Floor of a cantilevered table that carries a wafer pod's docking slide; 300 a year.

Datum: tool wall y 0, table centre x 0, table underside z 0; forward is -y, in mm.
- Rear: upright plate, face at y -12. The slide must run square to it.
- On top, at z 10: two slide ribs, 19 wide, x ±130, back to the plate; side walls, x 170 to 185, whose outer 2 mm hang down as a skirt; posts at (±158, -215) and (±158, -400); air cylinder on x 0, y -341 to -456; stop blocks at (38, -324) and (38, -206).
- Below: gussets at x ±162, reaching y -152.
- Front cover's inner face: y -491.5, slanting back from x ±87 to (±183.5, -462).
- Lines pass at (-60, -230) through a grommet made for a 35 hole in 2 mm sheet.
- Reached from below: M5 screws at (±95, -305) and (±60, -185); stop screw at (38, -218), with a built-in switch whose lead drops through at (38, -182).
- Load: 500 N down at y -493.
- Save mass; the unit may weigh 60 kg.
- 10 to 40 °C.

This plate has to align the slide, tie the table together and leave ways through for tools and lines. It is milled from 10 mm 6061-T6, 366 mm wide, so that the side walls' skirts hide its edges.

Alignment comes from dowels: two holes in the rear edge for the upright plate and two under each rib, placed within 0.04 mm. Screws alone would let the slide sit askew by their clearance.

Five pockets, 7 mm deep, save about 0.75 kg. Even if the plate alone carried the leaning person, the section just ahead of the gussets, at y -153, would see 500 N x 340 mm on about 4,400 mm³, or 39 MPa. Ribs and walls share that load.

At the grommet a 46 mm recess thins the plate to the 2 mm web that the grommet grips. Four 10 mm holes let the M5 screws and their key through, and a 30 x 13 mm slot admits a spanner to the stop. Screws from below have sunk heads.

The part in FreeCAD (millimetres):

```python
"""Table base."""

import math
import FreeCAD as App
import Part
from FreeCAD import Vector

UP = Vector(0, 0, 1)
DOWN = Vector(0, 0, -1)
BACK = Vector(0, 1, 0)


def both(size, about=0):
    return (about - size, about + size)


def grid(us, vs):
    return [(u, v) for u in us for v in vs]


def row(count, pitch, about=0):
    return [about + (k - (count - 1) / 2) * pitch for k in range(count)]


PITCH = {2: 0.4, 3: 0.5, 4: 0.7, 5: 0.8, 6: 1, 8: 1.25, 10: 1.5}
CLEAR = {2: 2.4, 3: 3.4, 4: 4.5, 5: 5.5, 6: 6.6, 8: 9}
HEAD = {2: 3.8, 3: 5.5, 4: 7, 5: 8.5, 6: 10, 8: 13}
THIN_NUT = {5: 2.7, 6: 3.2, 8: 4, 10: 5}
PRESS = 0.02
SLIP = 0.02
POCKET_R, POCKET_DEPTH = 9, 7
DOWEL_D = 4
DOWEL_PROUD = 6
DOCK_CYLINDER_STROKE, DOCK_CYLINDER_LENGTH, DOCK_CYLINDER_HOLE_OFFSET = 75, 115, 12
CYLINDER_HOLE_AT = 18
ROD_SHOULDER = 6
DOOR_FACE_Y = -7
DOCK_STROKE = 70
WAFER_Y = DOOR_FACE_Y - 166 - DOCK_STROKE
PLATE_T = 12
BOND = (-60, -120)  # lead that drains the pod's charge past the greased guides
TABLE_W = 370
TABLE_Y, FACET_X, CORNER_Y, CORNER_R = -493, 87, -463, 10
BASE_T = 10
SIDE_LIP = 2
SIDE_SCREWS = grid(both(176), row(4, 120, -230))
BASE_BOLTS, BASE_DOWELS = grid(both(70), [BASE_T / 2]), grid(both(100), [BASE_T / 2])
RIB_X = both(130)
RIB_SCREW_Y = (-60, -200, -320)
RIB_DOWEL_Y = (-90, -290)
GUSSET_X = both(162)
GUSSET_SCREW_Y = (-50, -130)
TOP_POSTS = grid(both(158), [-215, -400])
STOP_X = 38
STOP_HOLES = grid(both(12), [0])
STOP_REACH = 19
SPANNER_WAY = (30, 13)
STOP_LEAD_WAY = (0, -24)
STOP_LEAD_D = 16
BASE_POCKETS = [((-15, 112), (-170, -35)), ((-145, -78), (-455, -368)), ((25, 145), (-455, -368)), ((66, 112), (-290, -200)), ((-114, -88), (-290, -185))]
TABLE_WAY, TABLE_WAY_RECESS = (-60, -230), 46  # for wires and tubes; the recess leaves a web for the grommet
SPACERS = grid(both(95), [-62]) + grid(both(60), [58])
KEY_ACCESS_D = 10
LUG_Y = -57
LUG_T = 10
CUSHION = 4
CUSHION_SPRING_FITTED = 26
SPRING_WASHER = (5.3, 15, 1.2)  # ISO 7093
INNER_T = 2
WIDE_GROMMET_HOLE = 35


def spots(out, level, points):
    """Places on a face that looks along out; points give the two other coordinates, in the order x, y, z."""
    if out == BACK:
        return [(Vector(x, level, z), out) for x, z in points]
    return [(Vector(x, y, level), out) for x, y in points]


def on(frames, points):
    """Places that look up, at the points (u, v) of each frame."""
    return [(frame.multVec(Vector(u, v, 0)), UP) for frame in frames for u, v in points]


def mirrored(half):
    """A list of corners from its right half."""
    return [(-x, y) for x, y in reversed(half)] + half


def upright(shape):
    return [e for e in shape.Edges if e.BoundBox.ZLength > 1]


def pocketed(shape, fields, depth):
    tools = []
    for us, vs in fields:
        box = Part.makeBox(us[1] - us[0], vs[1] - vs[0], depth, Vector(us[0], vs[0], BASE_T - depth))
        tools.append(box.makeFillet(POCKET_R, upright(box)))
    return shape.cut(tools)


def drilled(shape, places, d, depth):
    return shape.cut([Part.makeCylinder(d / 2, depth, at, out * -1) for at, out in places])


def tapped(shape, places, d, depth):
    """Blind threads; the core hole runs two pitches deeper."""
    shape = drilled(shape, places, d, depth)
    return drilled(shape, places, round(d - PITCH[d], 1), depth + 2 * PITCH[d])


def reamed(shape, places, d, depth):
    """Blind seats; the drill runs 0.5 deeper than the reamer."""
    shape = drilled(shape, places, d, depth)
    return drilled(shape, places, round(d - 0.2, 1), depth + 0.5)


def dowel_holes(shape, places):
    return reamed(shape, places, DOWEL_D + SLIP, DOWEL_PROUD + 1)


def counterbored(shape, places, d, depth):
    shape = drilled(shape, places, CLEAR[d], depth)
    return drilled(shape, places, HEAD[d] + 1, d + 0.5)


def table_blank(inset):
    slant = math.atan2(CORNER_Y - TABLE_Y, TABLE_W / 2 - FACET_X)
    facet = (FACET_X - inset * math.tan(slant / 2), TABLE_Y + inset)
    corner = (TABLE_W / 2 - inset, CORNER_Y + inset * math.tan(math.pi / 4 - slant / 2))
    corners = [Vector(x, y, 0) for x, y in mirrored([facet, corner, (TABLE_W / 2 - inset, -PLATE_T)])]
    blank = Part.Face(Part.makePolygon(corners + corners[:1])).extrude(Vector(0, 0, BASE_T))
    edges = [e for e in upright(blank) if abs(e.CenterOfMass.y - corner[1]) < 0.01]
    return blank.makeFillet(CORNER_R - inset, edges)


def slot(centre, length, width, depth):
    """A slot along x, from its centre down."""
    r = width / 2
    u = length / 2 - r
    a, b, c, d, left, right = [centre + Vector(x, y, 0) for x, y in [(-u, -r), (u, -r), (u, r), (-u, r), (-u - r, 0), (u + r, 0)]]
    edges = [Part.LineSegment(a, b), Part.Arc(b, right, c), Part.LineSegment(c, d), Part.Arc(d, left, a)]
    return Part.Face(Part.Wire([e.toShape() for e in edges])).extrude(Vector(0, 0, -depth))


CYLINDER_HOLES = [(-CYLINDER_HOLE_AT, -DOCK_CYLINDER_HOLE_OFFSET), (CYLINDER_HOLE_AT - DOCK_CYLINDER_LENGTH, DOCK_CYLINDER_HOLE_OFFSET)]
DOCK_SPARE = (DOCK_CYLINDER_STROKE - DOCK_STROKE - CUSHION) / 2
CUSHION_Y = WAFER_Y + LUG_Y - LUG_T / 2 - CUSHION_SPRING_FITTED
DOCK_CYLINDER_SEAT = App.Placement(Vector(0, CUSHION_Y - SPRING_WASHER[2] - THIN_NUT[5] - ROD_SHOULDER - DOCK_SPARE, BASE_T), App.Rotation(UP, 90))
RIB_DOWELS = spots(UP, BASE_T, grid(RIB_X, RIB_DOWEL_Y))
BASE_MOUNTS = spots(UP, BASE_T, grid([-95], [-165, -80]) + grid([-30], [-170, -115]) + grid([-65], [-290, -355, -425]) + grid([-20, 60], [-472]))
TABLE_BOND = spots(UP, BASE_T, [BOND])
TUBE_POSTS = spots(DOWN, 0, grid([20], both(7, TABLE_WAY[1] - 4)))
STOP_SEATS = [
    App.Placement(Vector(STOP_X, WAFER_Y + LUG_Y - LUG_T / 2 - STOP_REACH, BASE_T), App.Rotation()),
    App.Placement(Vector(STOP_X, WAFER_Y + LUG_Y + DOCK_STROKE + LUG_T / 2 + STOP_REACH, BASE_T), App.Rotation(UP, 180)),
]

part = table_blank(SIDE_LIP)
part = drilled(part, spots(UP, BASE_T, [TABLE_WAY]), TABLE_WAY_RECESS, BASE_T - INNER_T)
part = drilled(part, spots(UP, BASE_T, [TABLE_WAY]), WIDE_GROMMET_HOLE, BASE_T)
part = pocketed(part, BASE_POCKETS, POCKET_DEPTH)
part = counterbored(part, spots(DOWN, 0, SIDE_SCREWS + TOP_POSTS), 4, BASE_T)
part = counterbored(part, spots(DOWN, 0, grid(RIB_X, RIB_SCREW_Y)) + spots(UP, BASE_T, grid(GUSSET_X, GUSSET_SCREW_Y)), 5, BASE_T)
part = drilled(part, on([DOCK_CYLINDER_SEAT], CYLINDER_HOLES) + on(STOP_SEATS, STOP_HOLES) + TABLE_BOND, 4, BASE_T)
part = drilled(part, spots(UP, BASE_T, [(x, WAFER_Y + y) for x, y in SPACERS]), KEY_ACCESS_D, BASE_T)  # the key reaches the dock plate's screws here
# the docked stop is set from below
part = part.cut(slot(STOP_SEATS[1].multVec(Vector(0, STOP_REACH - SPANNER_WAY[1] / 2, 0)), *SPANNER_WAY, BASE_T))
part = drilled(part, on([STOP_SEATS[1]], [STOP_LEAD_WAY]), STOP_LEAD_D, BASE_T)  # for the stop switch's lead
part = tapped(part, spots(BACK, -PLATE_T, BASE_BOLTS), 5, 12)
part = dowel_holes(part, spots(BACK, -PLATE_T, BASE_DOWELS))
part = drilled(part, RIB_DOWELS, DOWEL_D - PRESS, BASE_T)
part = tapped(part, BASE_MOUNTS, 3, 6)
part = drilled(part, TUBE_POSTS, 3, BASE_T)

result = part
Part.show(result)
```
